One bracket holds three servos, their valve block and a pump across a model loader's painted hull, 66 mm wide inside, and must slide in from behind, raised by 14 mm, and then be lowered with all of them fitted. From the middle of the hull at the height of the valve axes, the servos, each 12 × 23 mm, sit on the front face 13 mm apart and centred 5.5 mm lower, with M2 screws 14 mm above and below their centres; the valve block bolts on from behind with M2 screws 21.8 mm either side, 5 mm up and 3 mm down; and the pump does so 7.5 mm to the right, 28 and 42 mm down. M2 screws come through the hull sides 6.8 mm behind the front face, 30 and 50 mm down, the hull floor is 58 mm down, the servos twist with up to 0.22 N m, and 200 are needed a year.

The servos turn the valves, so both must sit on the same stiff plate or the twist would move them apart. A U of 2 mm mild steel does it, laser-cut with all its holes and bent twice, then zinc-plated. Two millimetres also gives the servo and hull screws five turns of M2 thread.

Over the flanges it is 65.7 mm wide. That leaves 0.15 mm a side for paint and plating, and the hull screws then draw the flanges outward against the sides.

One window of 38.6 × 23.6 mm takes all three servos, since walls between them would be less than 1 mm wide. Strips of 5.2 mm remain beside it for the valve block's screws.

The flanges are only 30 mm high and the web is 49 mm wide above them, which leaves room at both sides for hoses and pipes.

The model, in CadQuery:

```python
"""Bracket. Carries servos, valve block and pump.

x runs rearward, y to the right from the middle of the hull, and z up from the ground; the front face is at x = 54 and the valve axes are at z = 80.
"""

import cadquery as cq

SIDES = (-1, 1)

CLEAR = {1.6: 1.8, 2: 2.2, 2.5: 2.7, 3: 3.2, 4: 4.1, 5: 5.1}
HULL_IN = 33
BRACKET_X, BRACKET_HALF, BRACKET_T, BRACKET_END, BRACKET_SCREWS = 54, 24, 2, 63.3, [(60.8, 30), (60.8, 50)]
BRACKET_PLAY = 0.15  # a side, so that the plated bracket drops into the painted hull
BRACKET_SIDE = HULL_IN - BRACKET_PLAY
VALVE = (77, 80)
VALVE_LEG = 21.8
SPOOLS = (-13, 0, 13)
VALVE_SCREWS = (-3, 5)
SERVO = (23, 12, 22)
SERVO_OFF = -5.5
SERVO_SCREWS = (-14, 14)
PUMP = (72, 42)
PUMP_MOUNT_Y = 5
PUMP_BODY_Y = 10
PUMP_FOOT_SCREWS = (-4, 10)

web, servo = cq.Workplane("YZ", origin=(BRACKET_X, 0, 0)), VALVE[1] + SERVO_OFF
inside = BRACKET_SIDE - BRACKET_T
inner, outer = BRACKET_T, 2 * BRACKET_T  # bend radii

channel = (
    cq.Workplane("XY", origin=(0, 0, 25))
    .moveTo(BRACKET_END, BRACKET_SIDE)
    .lineTo(BRACKET_X + outer, BRACKET_SIDE)
    .tangentArcPoint((-outer, -outer))
    .lineTo(BRACKET_X, -BRACKET_SIDE + outer)
    .tangentArcPoint((outer, -outer))
    .lineTo(BRACKET_END, -BRACKET_SIDE)
    .lineTo(BRACKET_END, -inside)
    .lineTo(BRACKET_X + BRACKET_T + inner, -inside)
    .tangentArcPoint((-inner, inner))
    .lineTo(BRACKET_X + BRACKET_T, inside - inner)
    .tangentArcPoint((inner, inner))
    .lineTo(BRACKET_END, inside)
    .close()
    .extrude(30)
)
plate = (
    web.center(0, (50 + 92) / 2)
    .rect(2 * BRACKET_HALF + 1, 92 - 50)
    .extrude(BRACKET_T)
    .edges("|X").fillet(2)
)

result = (
    channel.union(plate)
    .copyWorkplane(web)
    .pushPoints([(0, servo)])
    .rect(SPOOLS[2] - SPOOLS[0] + SERVO[1] + 0.6, SERVO[0] + 0.6)
    .cutBlind(BRACKET_T)
    .copyWorkplane(web)
    .pushPoints([(y, servo + z) for y in SPOOLS for z in SERVO_SCREWS])
    .circle(2 / 2)
    .cutBlind(BRACKET_T)
    .copyWorkplane(web)
    .pushPoints(
        [(side * VALVE_LEG, VALVE[1] + z) for side in SIDES for z in VALVE_SCREWS]
        + [((PUMP_MOUNT_Y + PUMP_BODY_Y) / 2, PUMP[1] + z) for z in PUMP_FOOT_SCREWS]
    )
    .circle(CLEAR[2] / 2)
    .cutBlind(BRACKET_T)
    .cut(cq.Workplane("XZ").pushPoints(BRACKET_SCREWS).circle(2 / 2).extrude(HULL_IN, both=True))
)
```
